Thirteen push keys sit in the face of a drone's remote, each over its own switch. Assembly is by hand, so they should go in together. Dimensions in mm, from the bottom edge's middle and the outer face.
- Openings: 10.6 x 6.6 at (±46.5, 31), (±59, 31) and (±46.3, 20.3); round, 10.6 across, at (±59.7, 17); five of 9.6 x 5.6 at y 20.3, 11.6 apart about the middle.
- The face is 1.5 thick, but 1.2 round the middle five openings, which lie in a recess 0.3 deep in its outside. Behind it stand nine pegs of 1.88 diameter, with shoulders 1.7 behind the outer face: at (0, 9.5), (±33.5, 9.5), (±52, 9.5), (±33.5, 25) and (±70, 25).
- A switch under each opening has its plunger 7.0 behind the face and closes after 0.25.
- No switch may be pressed at rest, whatever the tolerances.
- A key should add little to its switch's own force.

200,000 remotes a year.

All thirteen keys are one ABS moulding, so one piece is pushed on and no key can be mixed up. A spine 3 mm wide and 1.8 mm thick runs below the keys, with four risers between and beside them. Nine holes of 2.0 mm go over the pegs, each with three small crush ribs that reach in to a 1.8 mm circle. Plain 1.8 mm holes would be too tight: 0.08 mm of interference stretches their 4 mm bosses by about 3%, past the yield of ABS, and each peg takes about 100 N, too much for nine by hand. The ribs are pointed, and a peg flattens each by 0.04 mm, to a strip about 0.08 mm wide and 1.8 mm long. At some 80 N/mm² and a friction of 0.3, three ribs take about 10 N, and all nine pegs about 90 N, which two hands can push.

Each key hangs on its own arm, 1.4 mm wide and 1 mm thick, from the spine or the nearer riser. A key moves 0.55 mm: 0.3 mm of free play, which keeps the switches unpressed at rest, and 0.25 mm of switch travel. For that the arms need less than 1 N.

The keys leave 0.3 mm all round in their openings and stand 1.4 mm proud of the face, the middle five 1.7 mm proud of their recess. They are hollow with 1.1 mm walls, and a flat stem in each reaches down to 6.7 mm behind the face. The mould parts under the arms and needs no slide.

The part in build123d (millimetres):

```python
"""Key frame."""

import math
from functools import cache
from build123d import *

DRAFT = 1.0
SIDES = (1, -1)
KEY_GAP = 0.3
R_WALL = 1.5
SIDE_KEYS, SIDE_KEY = [(46.5, 31), (59, 31), (46.3, 20.3)], (10, 6)
ROUND_KEY, ROUND_KEY_D = (59.7, 17), 10
MIDDLE_KEYS, MIDDLE_PITCH, MIDDLE_Y, MIDDLE_KEY = 5, 11.6, 20.3, (9, 5)
SPINE_Y, SPINE_WIDTH, RISERS, PEG_X, PEG_Y = 9.5, 3, (33.5, 70), 52, 25
R_BOARD_Z, R_BOARD_THICK = -13.2, 1.2


def rect(x0, x1, y0, y1, r=0.0):
    return [(x0, y0, r), (x1, y0, r), (x1, y1, r), (x0, y1, r)]


def pad(wide, long, r=0.0):
    return rect(-wide / 2, wide / 2, -long / 2, long / 2, r)


def pairs(*places):
    """Each place, and its twin on the left."""
    return [(side * x, *rest) for x, *rest in places for side in SIDES]


def lean(height, draft=DRAFT):
    return abs(height) * math.tan(math.radians(draft))


def outline(corners, z=0.0, inset=0.0):
    """A closed wire at height z through corners (x, y, radius), moved inward by inset."""
    if sum(a[0] * b[1] - b[0] * a[1] for a, b in zip(corners, corners[1:] + corners[:1])) < 0:
        corners = corners[::-1]
    points, turns = [Vector(c[0], c[1], z) for c in corners], []
    for k, (corner, point) in enumerate(zip(corners, points)):
        a, b = (point - points[k - 1]).normalized(), (points[(k + 1) % len(points)] - point).normalized()
        angle = math.atan2(a.cross(b).Z, a.dot(b))
        point = point + Vector(0, 0, 1).cross(a + b) * (inset / (1 + a.dot(b)))
        radius = max(corner[2] - inset * math.copysign(1, angle), 0.15) if corner[2:] and corner[2] else 0
        run = radius * math.tan(abs(angle) / 2)
        bulge = (b - a).normalized() * (radius / math.cos(angle / 2) - radius) if radius else Vector()
        turns.append((point - a * run, point + bulge, point + b * run, radius))
    edges = []
    for (start, middle, end, radius), following in zip(turns, turns[1:] + turns[:1]):
        edges += [Edge.make_three_point_arc(start, middle, end)] if radius else []
        edges.append(Edge.make_line(end, following[0]))
    return Wire(edges)


def Tapered(corners, *levels, mode=Mode.ADD):
    """An outline lofted through levels (z, inset)."""
    return BasePartObject(Solid.make_loft([outline(corners, z, inset) for z, inset in levels], ruled=True), mode=mode)


def Prism(corners, z0, z1, inset=0.0, draft=DRAFT, mode=Mode.ADD):
    """An outline at z0, extruded to z1 with draft."""
    return Tapered(corners, (z0, inset), (z1, inset + lean(z1 - z0, draft)), mode=mode)


CUT = Mode.SUBTRACT
KEYS = [(place, pad(*SIDE_KEY, 2.9)) for place in pairs(*SIDE_KEYS)] + [(place, pad(ROUND_KEY_D, ROUND_KEY_D, ROUND_KEY_D / 2 - 0.1)) for place in pairs(ROUND_KEY)]
KEYS += [(((k - MIDDLE_KEYS // 2) * MIDDLE_PITCH, MIDDLE_Y), pad(*MIDDLE_KEY, 2.4)) for k in range(MIDDLE_KEYS)]
KEY_FRAME_Z, KEY_FRAME_THICK, TACT_HIGH = -R_WALL - 0.2, 1, 5
KEY_PEGS = [(0, SPINE_Y), *pairs((RISERS[0], SPINE_Y), (PEG_X, SPINE_Y), *((x, PEG_Y) for x in RISERS))]
R_BOARD_TOP = R_BOARD_Z + R_BOARD_THICK


def key_root(x, y):
    """Where a key's spring arm leaves the spine or the nearer riser."""
    if abs(x) < RISERS[0]:
        return x, SPINE_Y + SPINE_WIDTH / 2 + 0.6
    riser = math.copysign(min(RISERS, key=lambda at: abs(at - abs(x))), x)
    return riser + math.copysign(SPINE_WIDTH / 2 + 0.1, x - riser), y


@cache
def make_key_frame():
    """Thirteen keys on spring arms from one spine."""
    top, under = KEY_FRAME_Z, KEY_FRAME_Z - KEY_FRAME_THICK
    riser_top = SIDE_KEYS[0][1] + 1
    with BuildPart() as part:
        with BuildSketch(Plane.XY.offset(top)):
            with Locations((0, SPINE_Y)):
                Rectangle(2 * RISERS[1], SPINE_WIDTH)
            with Locations(*pairs(*((x, (SPINE_Y + riser_top) / 2) for x in RISERS))):
                Rectangle(SPINE_WIDTH, riser_top - SPINE_Y)
            with Locations(*KEY_PEGS):
                Circle(2)
                Circle(1, mode=CUT)
            with Locations(*KEY_PEGS), PolarLocations(1.11, 3):  # pointed crush ribs, in to a 1.8 circle
                Rectangle(0.3, 0.3, rotation=45)
        extrude(amount=-1.8)
        with BuildSketch(Plane.XY.offset(top)):
            for (x, y), _ in KEYS:
                root_x, root_y = key_root(x, y)
                with Locations(((x + root_x) / 2, (y + root_y) / 2)):
                    Rectangle(abs(x - root_x) + 1.4, abs(y - root_y) + 1.4)
        extrude(amount=-KEY_FRAME_THICK)
        for place, shape in KEYS:
            with Locations(place):
                Tapered(shape, (under, 0), (0.9, 0.08), (1.4, 0.6))
                Prism(shape, under, 0.2, 1.1, mode=CUT)
                Prism(pad(1.5, 2 * shape[2][1] - 1), 0.6, R_BOARD_TOP + TACT_HIGH + KEY_GAP)
    return part.part


result = make_key_frame()
```
